First gear of a small reducer in a robot hand, fixed on the motor's shaft for life. Datum: the motor's front face, millimetres.

- Shaft: hardened, 1.0 diameter, knurled to 1.08 from 2.3 to its end at 5.1. The motor's nose ends at 1.2.
- Mating wheel: brass, 32 teeth, module 0.3, 20 degrees, profile shift −0.55, face from 3.6 to 4.6, centres 6.0 apart. The ratio must be 4 to 1.
- Free space round the shaft: 3.5 diameter.
- Torque: 7 mN m with the motor stalled, either way. Speed: up to 33,500 rpm.
- Fitted by pressing, with the shaft backed by an anvil. Grease comes later.
- 1,600 a year.

Four to one against 32 teeth means 8 teeth, and 8 teeth at 20 degrees are undercut unless the profile is shifted by about 0.53. I use +0.55, which matches the wheel's −0.55 and keeps the 6.0 mm centres. The shift sharpens the tips, so I top the teeth to 3.24 mm outside to keep a land on them.

The bore is the delicate part. The root circle is 1.98 mm, so a 1.0 mm bore leaves 0.49 mm of wall. I drill it and let the knurl bite, with retaining compound in the gaps. At stall the bond carries 14 N on about 8.8 mm², or 1.6 MPa. To get that area the pinion covers all 2.8 mm of the knurl, though the wheel needs only 1 mm of teeth. A 1.3 mm countersink on the motor's side guides the shaft in.

The teeth see 7 / 1.2 = 5.8 N. 42CrMo4 bar, hobbed as supplied, runs well against brass and needs no hardening.

The model, in FreeCAD:

```python
"""Motor pinion. Pressed over the shaft's knurl with retaining compound, which cures before the train is greased.
The motor's front face is at z = 4.2 here, and the shaft points to +z."""

import math
import FreeCAD as App
import Part
from FreeCAD import Vector

MODULE, SHIFT, TOPPING, BACKLASH = 0.3, 0.55, 0.15, 0.015
STAGES = ((41, 9), (36, 8), (36, 8), (32, 8))  # teeth of the wheel and of its pinion
PINION_Z = ((2.4, 6), (0.6, 6.4), (6.4, 7.8), (6.5, 9.3))
MOTOR_SHAFT = 1
PINION_MOUTH = 1.3


def shift_of(teeth):
    """Pinions are shifted out until they are free of undercut, wheels in."""
    return SHIFT if teeth < 17 else -SHIFT


def tip_diameter(teeth):
    """Pinions are topped, to keep a land on their teeth."""
    return MODULE * (teeth + 2 + 2 * shift_of(teeth) - 2 * TOPPING * (shift_of(teeth) > 0))


def gear_outline(teeth):
    """Involute teeth of 20 degrees, one centred on +x."""
    pressure = math.radians(20)
    base, tip = MODULE * teeth / 2 * math.cos(pressure), tip_diameter(teeth) / 2
    root = MODULE * (teeth / 2 + shift_of(teeth) - 1.25)
    start = max(base, root)
    at_pitch = (math.pi / 2 + 2 * shift_of(teeth) * math.tan(pressure) - BACKLASH / MODULE) / teeth

    def flank(side, r):
        roll = math.acos(base / max(r, base))
        turn = side * (at_pitch + math.tan(pressure) - pressure - math.tan(roll) + roll)
        return Vector(r * math.cos(turn), r * math.sin(turn), 0)

    middle = (start + tip) / 2
    gap = Vector(root * math.cos(math.pi / teeth), root * math.sin(math.pi / teeth), 0)
    next_tooth = App.Rotation(Vector(0, 0, 1), 360 / teeth).multVec(flank(-1, root))
    tooth = [
        Part.LineSegment(flank(-1, root), flank(-1, start)).toShape(),
        Part.Arc(flank(-1, start), flank(-1, middle), flank(-1, tip)).toShape(),
        Part.LineSegment(flank(-1, tip), flank(1, tip)).toShape(),
        Part.Arc(flank(1, tip), flank(1, middle), flank(1, start)).toShape(),
        Part.LineSegment(flank(1, start), flank(1, root)).toShape(),
        Part.Arc(flank(1, root), gap, next_tooth).toShape(),
    ]
    edges = [e.rotated(Vector(0, 0, 0), Vector(0, 0, 1), 360 * i / teeth) for i in range(teeth) for e in tooth]
    return Part.Face(Part.Wire(edges))


z0, z1 = PINION_Z[3]
gear = gear_outline(STAGES[3][1]).translated(Vector(0, 0, z0)).extrude(Vector(0, 0, z1 - z0))
bore = Part.makeCylinder(MOTOR_SHAFT / 2, z1 - z0, Vector(0, 0, z0))
# 90 degree countersink
mouth = Part.makeCone(PINION_MOUTH / 2, MOTOR_SHAFT / 2, (PINION_MOUTH - MOTOR_SHAFT) / 2, Vector(0, 0, z0))

result = gear.cut(bore).cut(mouth)
Part.show(result)
```
